Front half of a white robot body. Sizes in mm from the robot's centre at floor level; +y is forward.

- It meets the rear half at y 0, flush: radius 208 above height 600, one arc below it to 243 at height 222. This half stops above a separate shoulder, whose top is at 250.
- It slides over a lidar at (0, 190), 54 wide and 285 high, that looks out from 250 to 288.
- A black sensor panel of radius 203.4 sits behind it. Sensors there need a clear view above 750 within x ±60, and above 780 within ±90. The panel has a 4.2 mm hole at x 100 and a level slot at x -100, both at height 728. A black cap, of radius 203.6 there, reaches down behind the flanks to 835.
- M4 threaded posts face outward at y 8.5, ending at x ±202, ±204 and ±209, heights 604, 508 and 428. A cover 42 wide, from 388 to 745, hides them; on the left it ends lower, under an emergency stop 40 across at height 724, which shares its opening.
- Frame posts, 20 square, stand at (±160, 60).
- Guests lean on it. 1,500 a year.

A large curved cover with fixings behind its face is a job for injection moulding, here in white ABS. The mould opens fore and aft.

The wall is 4 mm, and 3.5 mm above 695 mm, which leaves 1.1 mm to the sensor panel for foam tape. The upper edge dips to 716 mm, below the sensors' view. Behind the lidar's slot the wall steps in, with a 58 mm gap to pass the lidar.

Each flank has three lugs 2.5 mm thick that lie on the threaded posts. Their holes run sideways, across the mould's opening, so they are drilled in a jig. Half of the side cover's opening is cut into each flank, and the screws are reached through it.

The seam is kept flush by tabs at 310 and 805 mm that reach 8 mm behind the rear half. Low down, two forks straddle the frame posts, so a lean doesn't push the foot in. Two 4 mm pins place the sensor panel.

The model, in CadQuery:

```python
"""Sensor shell."""

import math
import cadquery as cq

BODY_R, WAIST_Z = 208, 600  # straight above the waist, one long arc below
FOOT_R, FOOT_Z = 243, 222
SHELL_WALL, TOP_WALL, TOP_WALL_Z, WALL = 4, 3.5, 695, 3  # the shells are thinner where the sensor panel and the cap lie behind them
SEAM = 0.3  # half the gap between two covers
DRAFT, RIB_DRAFT = 1, 0.6
BIB_EDGE = [(77, 850, 77, 843), (90, 861, 90, 854), (103, 872, 103, 865), (115, 880, 115, 873), (125, 872, 124, 865), (134, 838, 132, 833),
            (140, 802, 138, 798), (146, 768, 144, 763), (154, 738, 152.5, 731), (166, 721, 165.5, 713), (180, 716, 180, 708)]
LIP_R, LIP_LAND = 205.6, 1.2
STRIP_W = 42
STRIP_Z = (388, 745)
NOTCHES = {1: (12, 3), -1: (24, 13)}  # across, and depth under the strip's foot: for a nail on the right, a finger on the left
LUGS = [(604, 3), (508, 5), (428, 10)]  # height, and how far the threaded post's end stands out from LUG_X
LUG_X, LUG_Y, LUG_W, LUG_T, LUG_END = 199, 8.5, 14, 2.5, 1.5
LUG_POST_D = 10
TAB_Z, TAB, RIB_T = (310, 805), (4, 8), 1.6  # each shell's tabs reach behind the other's edge
FORK_Z, FORK_W = 262, 10
SLOT_Z, SLOT_R, SLOT_Y, SLOT_ROUND = (250, 288), 273, -128, 14  # its back wall is an arc about SLOT_Y
LIDAR_HEAD = 54
BIB_R = 203.4
BIB_PIN_AT, BIB_PIN_D = (100, 728), 4  # the shell's pins locate the sensor panel
DOOR_Y = -14
PANEL_R = 195
POST_AT = (160, 60)
PROFILE = 20
SIDES = (1, -1)
CLEAR = {3: 3.4, 4: 4.5, 5: 5.5, 6: 6.6}  # clearance holes


def tan(degrees):
    return math.tan(math.radians(degrees))


def polar(radius, bearing, z=0):
    return cq.Vector(radius * math.sin(math.radians(bearing)), -radius * math.cos(math.radians(bearing)), z)


def block(x, y, z):
    """A box between three pairs of limits."""
    return cq.Workplane("XY", origin=(x[0], y[0], z[0])).box(x[1] - x[0], y[1] - y[0], z[1] - z[0], centered=False)


def rod(d, start, end, taper=0):
    """A round bar from one point to another, which narrows by the taper."""
    start = cq.Vector(start)
    way = cq.Vector(end) - start
    if taper:
        return cq.Solid.makeCone(d / 2, d / 2 - way.Length * tan(taper), way.Length, start, way)
    return cq.Solid.makeCylinder(d / 2, way.Length, start, way)


def both_ways(half):
    """An outline from its right half."""
    return [*half, *((-x, y) for x, y in half[::-1])]


def body_radius(z):
    flare = ((WAIST_Z - FOOT_Z) ** 2 + (FOOT_R - BODY_R) ** 2) / (2 * (FOOT_R - BODY_R))
    return BODY_R + flare - math.sqrt(flare ** 2 - max(WAIST_Z - z, 0) ** 2)


def panel_radius(bearing):
    off = polar(DOOR_Y, bearing)
    return off.y + math.sqrt(PANEL_R ** 2 - off.x ** 2)


def half_section(y=0):
    """An upright workplane for turned profiles: x is the radius, y the height."""
    return cq.Workplane(cq.Plane((0, y, 0), (0, -1, 0), (-1, 0, 0)))


def body_solid(inset=0, low=FOOT_Z - 10):
    """The body as one turned solid."""
    arc = [(body_radius(z) - inset, z) for z in (low, (low + WAIST_Z) / 2, WAIST_Z)]
    return (
        half_section()
        .moveTo(*arc[0])
        .threePointArc(arc[1], arc[2])
        .lineTo(BODY_R - inset, 920)
        .lineTo(0, 920)
        .lineTo(0, low)
        .close()
        .revolve(360, (0, 0, 0), (0, 1, 0))
    )


def edge_cutter():
    """What lies over the shell's bevelled edge."""
    rows = [(-a, z, -b, h) for a, z, b, h in BIB_EDGE[:-1]] + BIB_EDGE[::-1]
    lips = [polar(max(LIP_R, panel_radius(a) + LIP_LAND), a, z) for a, z, _, _ in rows]
    runs = [polar(body_radius(h), b, h) for _, _, b, h in rows]
    steps = [0]
    for a, b in zip(lips, lips[1:]):
        steps.append(steps[-1] + math.sqrt((b - a).Length))
    out = [cq.Vector(p.x, p.y, 0).normalized() for p in lips]
    bevel = [r + (r - p) * 0.6 for p, r in zip(lips, runs)]
    top = cq.Vector(0, 0, 1000)
    rails = [[o * 290 + top for o in out], [p + o * 30 for p, o in zip(bevel, out)], bevel, lips,
             [p - o * 18 for p, o in zip(lips, out)], [o * 150 + top for o in out]]
    curves = [cq.Edge.makeSpline(rail, parameters=steps) for rail in rails]
    faces = [cq.Face.makeRuledSurface(a, b) for a, b in zip(curves, curves[1:] + curves[:1])]
    ends = [cq.Face.makeFromWires(cq.Wire.makePolygon([rail[k] for rail in rails], close=True)) for k in (0, -1)]
    return cq.Solid.makeSolid(cq.Shell.makeShell(faces + ends)).fix()


def slot_cutter(grown=0):
    back, corner = SLOT_R - grown, SLOT_Z[1] + grown - 1.5
    trim = (SLOT_ROUND + grown) * tan((90 - DRAFT) / 2)  # from the corner to the ends of its round
    slope = math.radians(DRAFT)
    return (
        half_section(SLOT_Y)
        .moveTo(back, 180)
        .lineTo(back, corner - trim)
        .tangentArcPoint((back + trim * math.cos(slope), corner + trim * math.sin(slope)), relative=False)
        .lineTo(back + 120, corner + 120 * tan(DRAFT))
        .lineTo(back + 120, 180)
        .close()
        .revolve(360, (0, 0, 0), (0, 1, 0))
    )


def strip_openings():
    """The strips' openings in the shells, each with the notch by which its strip is lifted."""
    openings = (
        cq.Workplane("YZ", origin=(-260, 0, 0))
        .center(0, sum(STRIP_Z) / 2)
        .slot2D(STRIP_Z[1] - STRIP_Z[0], STRIP_W, 90)
        .extrude(520)
    )
    for s, (d, deep) in NOTCHES.items():
        z = STRIP_Z[0] - deep + d / 2
        openings = openings.union(rod(d, (0, 0, z), (s * 260, 0, z)))
    return openings


def shell_room():
    """The room inside the body shell."""
    upper = (
        half_section()
        .polyline([(0, TOP_WALL_Z - 20), (BODY_R - SHELL_WALL - 1, TOP_WALL_Z - 20), (BODY_R - TOP_WALL, TOP_WALL_Z), (BODY_R - TOP_WALL, 920), (0, 920)])
        .close()
        .revolve(360, (0, 0, 0), (0, 1, 0))
    )
    return body_solid(SHELL_WALL, FOOT_Z - 30).union(upper).cut(slot_cutter(SHELL_WALL))


def shell_screws():
    """Where the heads of the shell's screws lie, and the way they look."""
    return [((s * (LUG_X + off + LUG_T), LUG_Y, z), (s, 0, 0)) for s in SIDES for z, off in LUGS]


def level_slab(z, t, tip, root):
    """A level plate between two values of y: t thick at the tip, and drafted toward the root."""
    outline = both_ways([(t / 2, tip), (t / 2 + abs(root - tip) * tan(RIB_DRAFT), root)])
    return cq.Workplane("YZ", origin=(-300, 0, 0)).polyline([(y, z + h) for h, y in outline]).close().extrude(600)


def level_ribs(plan, z, t):
    """A level rib inside each flank of the body shell, from the plan of one: t thick at its tip, and drafted toward the wall."""
    tip, root = min(y for _, y in plan), max(y for _, y in plan)
    plans = cq.Workplane("XY", origin=(0, 0, z - t))
    for s in SIDES:
        plans = plans.polyline([(s * x, y) for x, y in plan]).close()
    return level_slab(z, t, tip, root).intersect(plans.extrude(2 * t))


def shell_fittings():
    """All that stands inside the body shell's wall"""
    root = 55
    fittings = cq.Workplane("XY")
    for z, off in LUGS:
        x = LUG_X + off
        fittings = fittings.union(level_ribs([(x, LUG_END), (x + LUG_T, LUG_END), (x + LUG_T, STRIP_W / 2), (x + 8, STRIP_W / 2), (x + 8, root), (x - 0.5, root), (x, LUG_Y + LUG_POST_D / 2)], z, LUG_W))
    for z in TAB_Z:
        wall, (deep, reach) = body_radius(z + RIB_T) - (TOP_WALL if z > TOP_WALL_Z else SHELL_WALL), TAB
        fittings = fittings.union(level_ribs([(wall - deep, -reach), (wall - 1.2, -reach), (wall - SEAM, SEAM), (wall + 3, SEAM), (wall + 3, root), (wall - deep - 0.7, root)], z, RIB_T))
    # its foot bears on two frame posts, and two pins locate the sensor panel
    (x, y), post = POST_AT, PROFILE / 2 + SEAM
    prong = [(post, y + post), (post, y + 2), (post + 1.2, y - 2), (post + FORK_W, y - 2), (post + FORK_W + 1, y + 50)]
    fittings = fittings.union(level_ribs([(x + u, v) for u, v in both_ways(prong)], FORK_Z, RIB_T).cut(slot_cutter(1)))
    x, z = BIB_PIN_AT
    for s in SIDES:
        fittings = fittings.union(rod(BIB_PIN_D, (s * x, math.sqrt(BODY_R ** 2 - x ** 2), z), (s * x, math.sqrt((BIB_R - 2 * WALL) ** 2 - x ** 2), z), RIB_DRAFT))
    return fittings.intersect(body_solid(1))


def shell_blank():
    """The body shell as it leaves the mould."""
    return (
        body_solid()
        .intersect(block((-300, 300), (SEAM, 300), (SLOT_Z[0] + 0.5, 910)))
        .cut(edge_cutter())
        .cut(slot_cutter())
        .cut(shell_room())
        .cut(strip_openings())
        # the wall passes over the lidar
        .cut(block((-LIDAR_HEAD / 2 - 2, LIDAR_HEAD / 2 + 2), (100, 170), (SLOT_Z[0] - 5, SLOT_Z[1] - 2.5)))
        .union(shell_fittings())
    )


shell = shell_blank()
for at, way in shell_screws():
    shell = shell.cut(rod(CLEAR[4], at, cq.Vector(at) - cq.Vector(way) * (LUG_T + 1)))

result = shell
```
